Please design the carrier for a drone's battery, 60 a year. The pack is 144 long, 128 wide and 110 high (mm), weighs 4.4 kg, and varies a little in length. It goes in from the rear by hand and is held by 20 mm webbing straps, without tools. It rests on two glued rubber pads, 130 x 30 x 2, lying lengthwise at y = ±38.

Datum: the carrier's centre, x forward. It hangs from four clamp blocks on two rods. Their flat undersides are level, 8 long in x, and span y = 69.5 to 91.5 on both sides, with M3 screws from below at (±55, ±87). Instrument clamps must reach the rods over the middle 70 mm between the blocks, and instruments hang from 90 mm below the undersides. The hub is 66 mm above the undersides. Landings reach 5 g.

The pack has to hang between the rods, so the tray is a hat section: a floor, two walls and two brims that screw up against the clamp blocks. It is laser-cut from 1.5 mm 5052-H32, which takes a 1.5 mm inside bend, then bent and anodised.

The walls stand 137 mm apart inside, 4.5 mm clear of the pack on each side. A ramp at the open rear guides it in, and a lip at the front stops it. Two straps pass through slots at the foot of the walls and go round the pack. A third runs level through the front wall windows and draws a slightly longer or shorter pack up to the lip.

The brims are cut away over the middle 80 mm for instrument clamps. That leaves four lands 26 mm long. At 5 g each carries 54 N, at most 54 × 17.75 mm / 8.5 mm³ = 113 MPa across the screw hole; 5052-H32 yields at about 190 MPa. Windows in floor and walls save weight.

The part in build123d (millimetres):

```python
"""Battery tray. The origin is the middle of the floor's underside, x forward; the clamp blocks' undersides are at z = 73.
ROD_Z, RAIL_Z and TRAY_Z are heights above the ground."""

import math
from build123d import *

M3_CLEAR = 3.4
ROD_Y = 77.5
ROD_Z = 378
CLAMP_H, CLAMP_SCREW = 16, 9.5
RAIL_Z, RAIL_Y, RAIL_EDGE = ROD_Z - CLAMP_H / 2, ROD_Y + CLAMP_SCREW, 93
BATTERY_SIZE = (144, 128, 110)
TRAY_L, TRAY_W, TRAY_Z, TRAY_T, TRAY_BEND, TRAY_CLAMPS = 132, 140, 297, 1.5, 1.5, (-55, 55)  # 4.5 mm a side between pack and walls, 3 mm inside the straps
TRAY_LIP_W, TRAY_LIP_H, RAMP_L, RAMP_ANGLE = 80, 40, 12, 30  # the pack goes in by the ramp at the open rear, up to the lip
BRIM_NOTCH = (80, 6)  # leaves the rods free for a payload's clamps
TRAY_WINDOW, TRAY_WINDOWS = (44, 40), (-32, 32)  # in the floor
WALL_WINDOW_Z = 35  # the same windows in the walls
STRAPS = (-28, 28)
STRAP_W = 20
STRAP_SLOT_W, STRAP_SLOT_Y, STRAP_SLOT_Z = STRAP_W + 2, 60, 9  # two straps go round the pack crosswise and stay in the tray
UP = (Align.CENTER, Align.CENTER, Align.MIN)


def turned(x, y, degrees):
    a = math.radians(degrees)
    return x * math.cos(a) - y * math.sin(a), x * math.sin(a) + y * math.cos(a)


def bent(middle, thickness, radius):
    """The section of a sheet that is bent along its middle line."""
    with BuildSketch() as section:
        with BuildLine():
            FilletPolyline(*middle, radius=radius + thickness / 2)
        trace(line_width=thickness)
    return section.sketch


TRAY_WALL_Y, TRAY_BRIM_Z = (TRAY_W - TRAY_T) / 2, RAIL_Z - TRAY_Z - TRAY_T / 2
TRAY_MIDDLE = [(-RAIL_EDGE, TRAY_BRIM_Z), (-TRAY_WALL_Y, TRAY_BRIM_Z), (-TRAY_WALL_Y, TRAY_T / 2),
               (TRAY_WALL_Y, TRAY_T / 2), (TRAY_WALL_Y, TRAY_BRIM_Z), (RAIL_EDGE, TRAY_BRIM_Z)]
TRAY_LIP_X = (BATTERY_SIZE[0] + TRAY_T) / 2
RAMP_RUN, RAMP_FALL = turned(RAMP_L, 0, RAMP_ANGLE)
TRAY_LIP_MIDDLE = [(-TRAY_LIP_X - RAMP_RUN, TRAY_T / 2 - RAMP_FALL), (-TRAY_LIP_X, TRAY_T / 2), (TRAY_LIP_X, TRAY_T / 2), (TRAY_LIP_X, TRAY_LIP_H)]


def tray_windows():
    with BuildSketch() as windows:
        with Locations(*[(x, 0) for x in TRAY_WINDOWS]):
            RectangleRounded(*TRAY_WINDOW, 6)
    return windows.sketch


with BuildPart() as tray:
    with BuildSketch(Plane.YZ):
        add(bent(TRAY_MIDDLE, TRAY_T, TRAY_BEND))
    extrude(amount=TRAY_L / 2, both=True)
    with BuildSketch(Plane.XZ):
        add(bent(TRAY_LIP_MIDDLE, TRAY_T, TRAY_BEND))
    extrude(amount=TRAY_LIP_W / 2, both=True)
    with BuildSketch(Plane.XZ):
        with Locations((0, RAIL_Z - TRAY_Z)):
            RectangleRounded(BRIM_NOTCH[0], 2 * BRIM_NOTCH[1], 2)
        with Locations((0, WALL_WINDOW_Z)):
            add(tray_windows())
    extrude(amount=RAIL_EDGE, both=True, mode=Mode.SUBTRACT)
    with Locations(*[(x, side * TRAY_W / 2) for x in STRAPS for side in (-1, 1)]):
        Box(STRAP_SLOT_W, TRAY_W - 2 * STRAP_SLOT_Y, STRAP_SLOT_Z, align=UP, mode=Mode.SUBTRACT)
    with BuildSketch():
        add(tray_windows())
        with Locations(*[(x, y) for x in TRAY_CLAMPS for y in (-RAIL_Y, RAIL_Y)]):
            Circle(M3_CLEAR / 2)
    extrude(amount=RAIL_Z - TRAY_Z, mode=Mode.SUBTRACT)

result = tray.part
```
